We need a side door for an electronics cabinet, flush with its 1.5 mm steel skin, 100 a year. The opening is 979 wide and 384 high; take its centre as datum.

The hinge axis is upright, 22 beyond one end of the opening and 12 behind the skin's outer face. The door opens 90°. Two steel arms, 12 thick, will be welded to it from inside, along its upper and lower edges near the hinge end. A lock keeper is welded on near the free end.

An 80 mm fan sits behind the door, 413 toward the free end and 116 up; its guard is 13 behind the outer face and its mounting plate 44. It needs air through the door there, and a second way for air at the hinge end. No finger may get in. Someone will lean on the open door's free edge with 150 N.

Flat sheet this long would flap, so the upper and lower edges are folded in by 38. That stiffens the door, gives the hinge arms a face to be welded to, and stays 6 short of the fan's plate. The sheet is 1.5 mm DC01, which folds cleanly and matches the skin. At 974 × 379 it has a gap of 2.5 all round.

The folds' ends are cut back at a slant, by 17 at the tip. Square ends would sweep every radius round the hinge axis from 24.5 up, and the skin's corner lies at 25.1, so they would hit it.

Air passes through two groups of ten slots, 90 × 4, one before the fan and one at the hinge end. Each group opens about 36 cm², close to the fan's own passage, and 4 mm keeps fingers out. The laser cuts outline and slots together; the edges are then brushed in the flat.

CAD program (CadQuery, mm):

```python
"""Door. x points into the cabinet. The upper and lower edges are folded in to stiffen it, and mitred to swing past the skin."""

import cadquery as cq

EDGE_BREAK = 0.3  # of cut edges that a hand meets; the large sheets are brushed to it in the flat
SKIN_T = 1.5
DOOR_Z = 539.5
DOOR_W = 979
DOOR_H = 384
DOOR_GAP = 2.5
VENT_Y, VENT_Z, VENT_PITCH, VENTS, VENT = 413, 613, 9.4, 10, (90, 4)
DOOR_FLANGE = 38
DOOR_MITRE = 17
FAN_Z = VENT_Z + VENT_PITCH * (VENTS - 1) / 2

SIGNS = (-1, 1)

y, z, r = DOOR_W / 2 - DOOR_GAP, DOOR_H / 2 - DOOR_GAP, 2 * SKIN_T
door = (
    cq.Workplane("XZ")
    .moveTo(DOOR_FLANGE, z)
    .lineTo(r, z)
    .tangentArcPoint((0, z - r), relative=False)
    .lineTo(0, r - z)
    .tangentArcPoint((r, -z), relative=False)
    .lineTo(DOOR_FLANGE, -z)
    .lineTo(DOOR_FLANGE, SKIN_T - z)
    .lineTo(r, SKIN_T - z)
    .tangentArcPoint((SKIN_T, r - z), relative=False)
    .lineTo(SKIN_T, z - r)
    .tangentArcPoint((r, z - SKIN_T), relative=False)
    .lineTo(DOOR_FLANGE, z - SKIN_T)
    .close()
    .extrude(y, both=True)
)
for s in SIGNS:
    mitre = (
        cq.Workplane("XY")
        .polyline([(r, s * y), (DOOR_FLANGE, s * y), (DOOR_FLANGE, s * (y - DOOR_MITRE))])
        .close()
        .extrude(DOOR_H, both=True)
    )
    door = door.cut(mitre)
vents = (
    cq.Workplane("YZ")
    .center(0, FAN_Z - DOOR_Z)
    .rarray(2 * VENT_Y, VENT_PITCH, 2, VENTS)
    .slot2D(*VENT)
    .extrude(SKIN_T)
)
door = door.cut(vents)

# All edges but the short ones through the sheet and the full-length ones along the bends
door = (
    door.edges()
    .filter(lambda e: 1.1 * SKIN_T < e.Length() < 2 * y - DOOR_MITRE)
    .chamfer(EDGE_BREAK)
)

result = door
```
